A rocking bogie with two road wheels needs a fixed pin on the side wall of a tracked robot. The wall is 8 mm thick with a 10.5 mm hole. Measured from its outer face, the bogie's plastic bush has a 12 mm bore and starts at 6 mm with a flange 20 mm across; the bogie's outer face is at 22 mm. The bogie rocks about 5° each way and must not come off. In the worst case half the robot rests on it: 180 N, acting 62 mm from the wall. Water and grit reach the pin, and 1,600 are made a year.

The pin is a cantilever in the wet, so it is stainless steel 303. It is turned from 22 mm hexagon bar, because the hexagon left standing does two jobs: it takes a spanner, and as a 6 mm thick collar it seats on the wall and sets the bush's distance.

Inboard, an M10 thread passes through the wall and leaves room for a lock nut. Outboard, the journal is 11.96 mm in diameter and runs to 22.5 mm. That is 0.5 mm past the bogie, so a washer on the end keeps the bogie on without clamping it. An M6 thread in the end holds that washer.

The journal is most loaded at the collar, 56 mm from the load: 180 × 56 / 168 mm³ = 60 MPa, well within the steel's strength.

The weakest section is the thread relief behind the collar, 7.8 mm in diameter. With a loose nut it would carry the whole moment: 180 × 62 / 46.6 mm³ = 240 MPa, about where 303 yields. So the pin holds only with its nut tight, when the collar passes the moment to the wall. To keep the collar's face (333 mm², section modulus 1,060 mm³) seated all round takes 180 × 62 / 1,060 × 333 = 3.5 kN. Tighten the nut to 12 N m on top of its own drag: that gives about 6 kN, or 126 MPa of tension in the relief.

CAD program (FreeCAD, mm):

```python
"""Bogie pivot."""

import math
import FreeCAD as App
import Part
from FreeCAD import Vector

LEAD = 0.5  # lead-in chamfer of seats and shaft ends
PITCH = 1
TAP, TAP_DEPTH = 6, 13

BOGIE_T = 15
BOGIE_FACE = 22
PIVOT_HEX, PIVOT_SHOULDER, PIVOT_END = 22, BOGIE_FACE - BOGIE_T - 1, BOGIE_FACE + 0.5
PIVOT_OUT = [(4, -22), (5, -21), (5, -2.6), (3.9, -2.6), (3.9, 0), (12.8, 0), (12.8, PIVOT_SHOULDER), (5.98, PIVOT_SHOULDER), (5.98, PIVOT_END - LEAD), (5.5, PIVOT_END)]


def spun(points):
    """A solid of revolution about Z from its closed profile of (radius, z)."""
    corners = [Vector(r, 0, z) for r, z in points]
    face = Part.Face(Part.makePolygon(corners + corners[:1]))
    return face.revolve(Vector(0, 0, 0), Vector(0, 0, 1), 360)


def hexagon(flats, z, height):
    """A hexagonal prism with a corner on +X."""
    radius = flats / 2 / math.cos(math.radians(30))
    corners = [Vector(radius * math.cos(math.radians(a)), radius * math.sin(math.radians(a)), z) for a in range(0, 360, 60)]
    return Part.Face(Part.makePolygon(corners + corners[:1])).extrude(Vector(0, 0, height))


def tapped(top, m, length, pitch):
    """A tapped blind hole going down from top, with its core drilled deeper."""
    core = m - pitch
    depth = length + 2 * pitch + 0.3 * core
    r, tip = core / 2, core / 2 / math.tan(math.radians(59))
    return spun([
        (0, top),
        (m / 2, top),
        (m / 2, top - length),
        (r, top - length),
        (r, top - depth + tip),
        (0, top - depth),
    ])


stud = spun([*PIVOT_OUT, (0, PIVOT_END), (0, PIVOT_OUT[0][1])])
stud = stud.common(hexagon(PIVOT_HEX, -100, 200))
stud = stud.cut(tapped(PIVOT_END, TAP, TAP_DEPTH, PITCH))

result = stud
Part.show(result)
```
